Design the 14 mm collet for an ER40 chuck. It grips round shanks from 14 down to 13 mm, over its whole length. Sizes are in mm, with depths from the collet's front face.

- DIN 6499 envelope: 46 long, 41 across the head.
- Socket: 8 degrees a side, 40 across at 14.7 deep with the collet open.
- Nut seat: 30 degrees a side, meeting the head at 33.4 across at the front face.
- Nut lip, which pulls the collet out: from 7.6 to 9.2 deep, reaching to 18.85 from the axis on one side. It shifts 0.9 rearward as the collet closes.
- Thrust from the nut: up to 24 kN, with a shank inside.
- Cutting load: 30 N m, and 1.5 kN sideways.
- Run-out between long cone and bore: 0.01 at most.
- It must spring open by itself, in coolant, for years. 2,000 are needed a year.

Gripping parallel means that both ends must close alike, so I cut sixteen slits, eight from each end in turn. Each runs the full length of the outside and leaves a web about 4 mm long beside the bore at its far end. Closing by 1 mm takes up 3.1 mm of circumference. At the webbed ends eight slits share it, 0.4 mm each, and they are 0.8 wide.

The webs are the springs, so the material is spring steel, bought as bar at 44 HRC. It is turned, and both cones and the bore are ground while the ring is still solid. Slitting comes last, with no heat after it to warp the fingers. The 80 mm saw passes the axis and nicks the far wall of the bore, but only where the opposite slit runs anyway. Its own axis then comes within 11.5 mm of the long cone, and the usual 22 mm bore leaves no room for collars. So the saw must be ordered with a 13 mm bore and clamped between 21 mm collars.

The groove is 4.1 wide, from 7 to 11.1 deep, with its floor at 36.2. That clears the lip by 0.75 radially, and by 1 mm behind it when closed.

CAD program (FreeCAD, mm):

```python
"""Collet."""

from math import cos, radians, tan
import FreeCAD as App
import Part
from FreeCAD import Vector

EDGE = 0.5
SOCKET_D = 40
SOCKET_SLOPE = tan(radians(8))
COLLET_D, COLLET_L, COLLET_BORE, COLLET_FACE_D = 41, 46, 14, 33.4
HEAD_L, HEAD_SLOPE, GROOVE_W, GROOVE_D = 7, tan(radians(30)), 4.1, 36.2
COLLET_PROUD, COLLET_EDGE = 14.7, 1  # seated and open, its face stands 14.7 ahead of the socket's mouth, which is 40 across
SLITS, SLIT_W = 16, 0.8
SAW_D, SAW_AXIS, SAW_STOP = 80, 32, 35.4  # the saw's arc, centred so far off the axis and short of the far end, leaves a web 4 long
HEAD_CONE_L = (COLLET_D - COLLET_FACE_D) / 2 / HEAD_SLOPE
GROOVE_END = HEAD_L + GROOVE_W
CHAMFER_START = COLLET_L - COLLET_EDGE * cos(radians(8))  # the chamfer's length is measured along the cone


def collet_d(depth):
    """Diameter of the collet's 8 degree cone, so far behind its face."""
    return SOCKET_D - 2 * (depth - COLLET_PROUD) * SOCKET_SLOPE


def section(*points):
    """Half of an axial section, from its (diameter, z) corners."""
    corners = [Vector(d / 2, 0, z) for d, z in points]
    return Part.Face(Part.makePolygon(corners + corners[:1]))


ring = section((COLLET_BORE, -EDGE), (COLLET_BORE + 2 * EDGE, 0), (COLLET_FACE_D, 0),
               (COLLET_D, -HEAD_CONE_L), (COLLET_D, -HEAD_L), (GROOVE_D, -HEAD_L),
               (GROOVE_D, -GROOVE_END), (collet_d(GROOVE_END), -GROOVE_END),
               (collet_d(CHAMFER_START), -CHAMFER_START), (collet_d(COLLET_L) - 2 * COLLET_EDGE, -COLLET_L),
               (COLLET_BORE, -COLLET_L))
collet = ring.revolve(Vector(0, 0, 0), Vector(0, 0, 1), 360)

# Slits from alternate ends; each leaves a web beside the bore at its far end
for k in range(SLITS):
    z = -SAW_STOP if k % 2 else SAW_STOP - COLLET_L
    saw = Part.makeCylinder(SAW_D / 2, SLIT_W, Vector(SAW_AXIS, -SLIT_W / 2, z), Vector(0, 1, 0))
    saw.rotate(Vector(0, 0, 0), Vector(0, 0, 1), 360 / SLITS * k)
    collet = collet.cut(saw)

result = collet.removeSplitter()
Part.show(result)
```
